On a cargo drone's nose, a slim post continues the hull's front downwards and covers part of the cargo container's left front corner. Take x from the centre plane, y aft and z up from the ground. The post is bonded to the hull's sloping chin, between its lower edge at (45, -153, 336) and the hull's parting line at z = 420. A camera window takes the chin's middle, out to x = 35. Below z = 336 the post has no support. The container's front passes through (66, -136, 333) and (66, -117, 134), and it slides away aft; the post must not touch it or carry it. It should reach just below the container's floor at z = 134. With the container off, someone may push its end with 30 N. Twenty a year, for outdoor use.

The push on the free end sets the section. Over about 205 mm, 30 N makes 6.2 N m at the belly. A single 1.2 mm skin, as used where the post lies on the hull above z = 385, would see several hundred MPa there.

So below the belly the post becomes a closed section 5.6 mm deep, with two 0.8 mm skins, closed edges and three webs between them. At its root it is about 52 mm wide along the slanted face, and the stress falls to about 35 MPa, which PA12 bears. The post narrows to about 24 mm at its tip as the moment falls. On the chin it is solid, about 5 mm thick at the lower edge, and thins to the 1.2 mm skin at z = 385, which leads the moment into the bond.

The post is strong enough but limber. With PA12's modulus of 1.7 GPa, the 30 N bend its end by more than 100 mm. With the container on, less than 0.2 N at the end closes the gap behind it, so the post stands clear only while nothing presses on it. In flight the air does: at 10 m/s its 60 Pa put up to 0.47 N on the post's front, which bends the end as far as 0.15 N there would, or 0.6 mm. So the post as drawn misses the need not to touch the container. The gap must grow to 3 mm, which lasts to about 22 m/s, and the solid part on the chin must come forward with the post.

Printing in PA12 makes the hollow, slanted shape in one piece. The four cells are open at the bottom and joined by a vent near the top, so that the powder comes out. The rear skin is drawn 0.6 mm off the container. The top stops 0.3 mm short of the parting line, so the hull can still be opened.

CAD program (CadQuery, mm):

```python
"""Left post."""

import math
import cadquery as cq

ARM_Z = 420  # plane of the arms
FRONT_TRACK, ROTOR_BASE = 804, 800  # between rotor axes
ARM_ANGLE = 45
PLAY = 0.3  # round what slides in a printed piece
MOUTH = -318
BELLY_Z, UNDER_Z, BELLY_END = 336, 391, 128
TOP_Z, TOP_SLOPE = 510.5, 5.4  # the plane on which the cover lies
TOP_EDGE = [(41, -270), (94, -170), (92, 164)]
RIM_EDGE = [(42, -276, 476), (108, -164, 470), (123, -108, 460), (123, 67, 458), (108, 209, 470)]
POD = [(92, -188, 411), (45, -153, BELLY_Z), (93, -118, BELLY_Z), (103, -100, BELLY_Z), (103, 190, BELLY_Z), (30, 222, 504)]
SPONSON = [(x, y, z) for x, z in ((173, UNDER_Z), (173, 426), (140, 453), (100, 458)) for y in (-110, 130)]  # carries the legs
FRONT_SHOULDER = [(88, -198, 456), (90, -190, 412), (90, -176, UNDER_Z), (120, -110, 458), (60, -90, UNDER_Z), (60, -90, 456), (160, -80, UNDER_Z), (150, -80, 440)]
CUFF = [(MOUTH, 17.5, 20), (MOUTH, 12.5, 25.5), (MOUTH, 17.5, -20), (MOUTH, 12.5, -25.5), (-350, 25, UNDER_Z - ARM_Z), (-355, 31, -22), (-360, 31, 22), (-360, 26, 30)]
POST_T, POST_GAP, POST = 1.2, 0.6, [(40, 473), (103, 466), (87, 455), (88, 411), (91, 340), (87, 128), (66, 128), (48, 345), (37, 406)]
POST_DEPTH, POST_SKIN, POST_WEB, POST_CELLS, POST_VENT, POST_VENT_Z, POST_ROOT_Z = 5.6, 0.8, 1, 4, 4, 326, 385
BOX_TOP = 333
BOX_FLOOR = 134
BOX = [(45, -151, BOX_TOP), (93, -116, BOX_TOP), (103, -100, BOX_TOP), (103, BELLY_END, BOX_TOP), (103, -98, 142), (103, BELLY_END, 142),
       (66, -117, BOX_FLOOR), (90, -104, BOX_FLOOR), (97, -95, BOX_FLOOR), (97, 122, BOX_FLOOR)]
ARM = cq.Location((FRONT_TRACK / 2, -ROTOR_BASE / 2, ARM_Z), (0, 0, 1), -ARM_ANGLE)  # front left
TOP = cq.Location((0, 0, TOP_Z), (1, 0, 0), TOP_SLOPE)
FLAT = 1e-5  # points this near a plane lie on it


def both(points):
    """The points and their mirror images across the centre plane."""
    return [(side * p[0], *p[1:]) for p in points for side in (1, -1)]


def at(place, *point):
    return (place * cq.Location(point)).toTuple()[0]


def block(x=(-600, 600), y=(-600, 600), z=(-600, 600)):
    return cq.Workplane().box(x[1] - x[0], y[1] - y[0], z[1] - z[0], centered=False).translate((x[0], y[0], z[0]))


def facets(points):
    """The outward normal and the corners of each facet of the convex body through the points."""
    points = [cq.Vector(*p) for p in points]
    found = []
    for i, a in enumerate(points):
        for j, b in enumerate(points[:i]):
            for c in points[:j]:
                normal = (b - a).cross(c - a)
                if normal.Length < 1e-3:
                    continue
                normal = normal.normalized()
                heights = [normal.dot(p - a) for p in points]
                if max(heights) > FLAT and min(heights) < -FLAT:
                    continue
                out = normal if max(heights) <= FLAT else normal * -1
                if all(out.dot(other) < 1 - 1e-9 for other, _ in found):
                    found.append((out, [p for p, h in zip(points, heights) if abs(h) <= FLAT]))
    return found


def faceted(points, wall=0):
    """The convex body through the points; with a wall, each facet lies that much further in."""
    if wall:
        room = block(*[(min(c) - 30, max(c) + 30) for c in zip(*points)])
        for out, corners in facets(points):
            plane = cq.Plane(corners[0] - out * wall, normal=out)
            room = room.cut(cq.Workplane(plane).rect(2000, 2000).extrude(1000))
        return room
    faces = []
    for out, corners in facets(points):
        plane = cq.Plane(sum(corners, cq.Vector()) * (1 / len(corners)), normal=out)

        def turn(p):
            local = plane.toLocalCoords(p)
            return math.atan2(local.y, local.x)

        faces.append(cq.Face.makeFromWires(cq.Wire.makePolygon(sorted(corners, key=turn), close=True)))
    return cq.Workplane(obj=cq.Solid.makeSolid(cq.Shell.makeShell(faces)))


def prism(outline, low, high):
    """An outline as seen from the front (x, z), drawn out forwards from low to high."""
    return cq.Workplane("XZ").workplane(offset=low).polyline(outline).close().extrude(high - low)


POD_POINTS = both(POD + RIM_EDGE + [at(TOP, x, y, 0) for x, y in TOP_EDGE])


def pod(wall=0):
    return faceted(POD_POINTS, wall)


def hull():
    """The pod with its sponsons and the shoulder beside the post."""
    cuff = [at(ARM, x, side * y, z) for x, y, z in CUFF for side in (1, -1)]
    return pod().union(faceted(both(SPONSON))).union(faceted(FRONT_SHOULDER + cuff))


def box_margin(grow):
    """The container with a margin round it, carried on below its floor."""
    body = faceted(both(BOX), -grow)
    floor = body.intersect(block(z=(BOX_FLOOR, BOX_FLOOR + 1))).faces("<Z").val()
    return body.union(cq.Workplane(obj=cq.Solid.extrudeLinear(floor, cq.Vector(0, 0, -BOX_FLOOR))))


def post_cells():
    """The room between a post's two skins, parted by webs that fan out with its edges."""
    def sides(z, k):
        inner, outer = (x0 + (x1 - x0) * (z - z0) / (z1 - z0) for (x0, z0), (x1, z1) in (POST[6:8], POST[4:6]))
        pitch = (outer - inner - POST_WEB) / POST_CELLS
        return [(inner + k * pitch + POST_WEB, z), (inner + (k + 1) * pitch, z)]

    cells = block((POST[7][0], sides(POST_VENT_Z, POST_CELLS - 1)[1][0]), (-300, -100), (POST_VENT_Z, POST_VENT_Z + POST_VENT))
    for k in range(POST_CELLS):
        cells = cells.union(prism(sides(POST_VENT_Z, k) + sides(POST[5][1] - 1, k)[::-1], 100, 300))
    return (
        cells
        .intersect(box_margin(POST_GAP + POST_DEPTH - POST_SKIN))
        .cut(box_margin(POST_GAP + POST_SKIN))
    )


def post():
    """One of the two raised posts that run down the nose; they stand clear of the container and take none of its weight."""
    chin = [v.toTuple() for v in pod().intersect(block(z=(0, POST_ROOT_Z))).vertices().vals()]
    chin += both([(x, y - POST_DEPTH, z) for x, y, z in POD[1:3]])
    return (
        pod(-POST_T)
        .union(faceted(chin, -POST_T))
        .union(box_margin(POST_GAP + POST_DEPTH))
        .intersect(prism(POST, 100, 300))
        .cut(hull())
        .cut(box_margin(POST_GAP))
        .cut(block(y=(-104, 600), z=(0, BELLY_Z + 10)))
        .cut(faceted(both([(x, y, z) for x, y, _ in BOX[:4] for z in (BOX_TOP, BELLY_Z)])))
        .cut(post_cells())
    )


# parted where the hull is, so that the hull opens
result = post().intersect(block(z=(0, ARM_Z - PLAY)))
```
